- Carries heat from two optical boxes, side by side, into the housing wall facing them.
- Box faces: 5.8 mm wide and 12 mm long each, on 6.25 mm centres, flat and level.
- Gap to the wall when the housing is closed: 0.8 mm. On one side the wall is a raised bed only 10 mm long, centred on the boxes.
- The hotter box gives off 1.3 W; keep the step across the pad under 5 K even if all of it leaves on one side.
- Must stay put on the wall during assembly, and take up casting tolerances without pressing hard on the boxes.
- Two per module, above and below: 200,000 a year.

A single pad across both boxes means one piece to place instead of two. It is ceramic-filled silicone at 6 W/mK, with one adhesive face that holds it on the wall.

At 1 mm thick it is squeezed by 0.2 mm in the 0.8 mm gap, enough to take up some variation in the castings. It is 10 mm long, like the bed, and 11.5 mm wide, just inside the boxes' 12.05 mm, since it spreads when squeezed.

Each box gets about 5.5 x 10 mm of contact. The step is then 1.3 W x 0.8 mm / (6 W/mK x 55 mm²) = 3.2 K, inside the 5 K allowed. The outline is a plain rectangle with 0.5 mm corners, die-cut from sheet.

The model, in CadQuery:

```python
"""Optics thermal pad."""

import cadquery as cq

BOX_PAD = (10, 11.5)
BOX_PAD_T = 1
PAD_R = 0.5

result = (
    cq.Workplane("XY")
    .rect(*BOX_PAD)
    .extrude(BOX_PAD_T)
    .edges("|Z")
    .fillet(PAD_R)
)
```
